A holding brake grips a lining disc, and this hub ties the disc to the motor's shaft. The disc must slide freely along it by a tenth of a millimetre or so, with as little turning play as you can manage.

Measure from the shaft's shoulder, toward the rear bearing. The bearing's inner ring is at 6.6. The shaft is 13.98 in diameter. Its 4 mm key stands to 8.5 from the axis and has 3.8 of straight flank inside the hub. The disc's middle lies from 0.1 to 3.3, and its lining starts at 30 diameter. A fixed plate with a 24.5 bore surrounds the hub from 3.7 to 6.6. A steel plate with a 19 bore starts 0.3 in front of the shoulder and must not be touched.

Torque is 2.1 N m, either way. It runs dry, at about 110 °C. Quantity: 20,000 a year.

A square drives the disc on four flats and lets it slide. It is also a plain shape for pressing and sintering, keyway included; the bore is sized afterwards.

The square is 19 mm across flats, with its corners rounded to 23 mm diameter, which clears the fixed plate's bore by 0.75 mm. Each flat is 13 mm long, and that long lever keeps the turning play small for a given clearance.

The keyway points at a corner. Its floor is 8.7 mm from the axis, and at least 1.9 mm of steel remains, between its corners and the flats; under a flat it would be 0.8 mm. The key's flank carries 2.1 N m/7.6 mm = 276 N on 1.8 x 3.8 mm, about 40 MPa.

The length is 6.5 mm, which leaves 0.1 mm between shoulder and bearing. The end chamfers are 0.3 mm with a small land, so that the punches have no feather edge.

The model, in CadQuery:

```python
"""Brake hub."""

import cadquery as cq

LEAD_IN = 0.3
HUB_SEAT_D = 14
HUB_AF = 19
HUB_D = 23
HUB_L = 6.5
HUB_KEY_W = 4
HUB_KEYWAY_DEPTH = 2.5
HUB_KEYWAY_W = HUB_KEY_W + 0.02


def level(z):
    return cq.Workplane("XY", origin=(0, 0, z))


def hub_outline(play=0):
    return (
        cq.Sketch()
        .rect(HUB_AF + play, HUB_AF + play, angle=45)
        .circle((HUB_D + 2 * play) / 2, mode="i")
        .clean()
    )


top = HUB_SEAT_D / 2 - HUB_KEYWAY_DEPTH + HUB_KEY_W + 0.2
hub = level(LEAD_IN).placeSketch(hub_outline()).extrude(HUB_L - 2 * LEAD_IN)
for z, way in ((LEAD_IN, -1), (HUB_L - LEAD_IN, 1)):  # chamfers with a land, so that the punches have no feather edge
    hub = hub.union(level(z).placeSketch(hub_outline(-0.3)).extrude(way * LEAD_IN, taper=45))
hub = hub.cut(level(0).circle(HUB_SEAT_D / 2).extrude(HUB_L))
hub = hub.cut(level(0).center(top / 2, 0).rect(top, HUB_KEYWAY_W).extrude(HUB_L))

result = hub
```
